In a servo motor's spring-applied holding brake, this piece houses the coil and springs, and its pole face pulls a steel armature 68.8 mm across over a 0.15 mm gap, against 235 N. Heights start at the pole face; angles are seen from the back.

- Back face at 22, against a bracket with a 68 mm seat, 3 mm deep. On radius 29.7 the bracket has 3.4 mm screw holes at 30°, 150° and 270°, and a 3.1 mm dowel hole at 105°.
- Coil on its bobbin: 31.2 mm bore, 50.6 outside, 16.4 high. Two leads leave toward −y at x −7.05 and −4.55.
- Six springs, 5.2 mm across and 17.15 long when the brake is closed, on radius 29.7 from 0°.
- Three spacers 6.2 mm across, on radius 29.7 at 90°, 210° and 330°, held by M3 screws.
- A 15 mm shaft passes through.

It transmits 3.8 N m. 20,000 a year.

The magnetic circuit wants soft iron round the coil, and the ring groove suits a press. So it is sintered from iron powder with the groove formed in it. Holes and threads are drilled afterwards, and both faces are ground, because a 0.15 mm gap needs a flat pole.

The groove runs from radius 15.5 to 25.5 and 17 mm deep. That leaves 5 mm of back, with 2π × 15.5 × 5 = 487 mm² for the flux, close to the inner pole's 528 mm². A slot 5.4 mm wide lets the leads out through the rim.

Spring pockets are 5.5 mm wide and 17 mm deep, so a closed brake's springs stand out by just the gap. Pockets, spacer threads and bracket threads share one circle, 30° apart, and keep clear of each other.

The outside is 67.84 mm, a slip fit in its seat, with a 0.4 mm bevel to lead it in. A dowel takes the torque. The 17 mm bore clears the shaft.

CAD program (OpenSCAD, mm):

```openscad
// Brake yoke. The pole faces lie at z = 0.

$fn = 192;

PITCH = [[2, 0.4], [2.5, 0.45], [3, 0.5], [4, 0.7], [5, 0.8]];
DRILL_PAST = 3;  // pitches of core hole under a blind thread
YOKE_THREAD = 7.5;
DOWEL_D = 3;
DOWEL_L = 8;
BRAKE_X = -5.8;
BRAKE_R = 34;
BRAKE_BORE_R = 8.5;
BRAKE_CIRCLE = 29.7;
YOKE_H = 22;
YOKE_PLAY = 0.08;
YOKE_BEVEL = 0.4;
YOKE_LAND = 0.2;
COIL_GROOVE = [15.5, 25.5];
GROOVE_DEPTH = 17;
LEAD_SLOT = 5.4;
POCKET_D = 5.5;
POCKET_DEPTH = 17;
eps = 0.01;

// Angles on the brake circle
SPACER_AT = [90, 210, 330];
YOKE_SCREW_AT = [30, 150, 270];
YOKE_DOWEL_AT = [105];
SPRING_AT = [0:60:300];

module on_circle(angles, z = 0) {
    for (a = angles)
        rotate(a)
            translate([BRAKE_CIRCLE, 0, z])
                children();
}

// A hole going down from the origin.
module drilled(d, depth) {
    translate([0, 0, -depth])
        cylinder(d = d, h = depth + eps);
}

// A blind thread with its core hole, going down from the origin.
module tapped(d, depth) {
    pitch = lookup(d, PITCH);
    drilled(d, depth);
    drilled(d - pitch, depth + DRILL_PAST * pitch);
}

// The chamfered end of a sintered piece; a land keeps the punch's edge blunt.
module blank(r, h, bevel) {
    rotate_extrude()
        polygon([
            [0, 0],
            [r, 0],
            [r, h - bevel],
            [r - YOKE_LAND, h - bevel],
            [r - YOKE_LAND - bevel, h],
            [0, h]
        ]);
}

module yoke_groove_section() {
    difference() {
        union() {
            circle(COIL_GROOVE[1]);
            translate([BRAKE_X - LEAD_SLOT / 2, -(BRAKE_R + 1)])
                square([LEAD_SLOT, BRAKE_R + 1]);
        }
        circle(COIL_GROOVE[0]);
    }
}

module yoke() {
    difference() {
        blank(BRAKE_R - YOKE_PLAY, YOKE_H, YOKE_BEVEL);

        translate([0, 0, -eps])
            cylinder(r = BRAKE_BORE_R, h = YOKE_H + 2 * eps);

        translate([0, 0, -eps])
            linear_extrude(GROOVE_DEPTH + eps)
                yoke_groove_section();

        on_circle(SPRING_AT, -eps)
            cylinder(d = POCKET_D, h = POCKET_DEPTH + eps);

        on_circle(SPACER_AT)
            rotate([180, 0, 0])
                tapped(3, YOKE_THREAD);

        on_circle(YOKE_SCREW_AT, YOKE_H)
            tapped(3, YOKE_THREAD);

        on_circle(YOKE_DOWEL_AT, YOKE_H)
            drilled(DOWEL_D, DOWEL_L / 2 + 1);
    }
}

yoke();
```
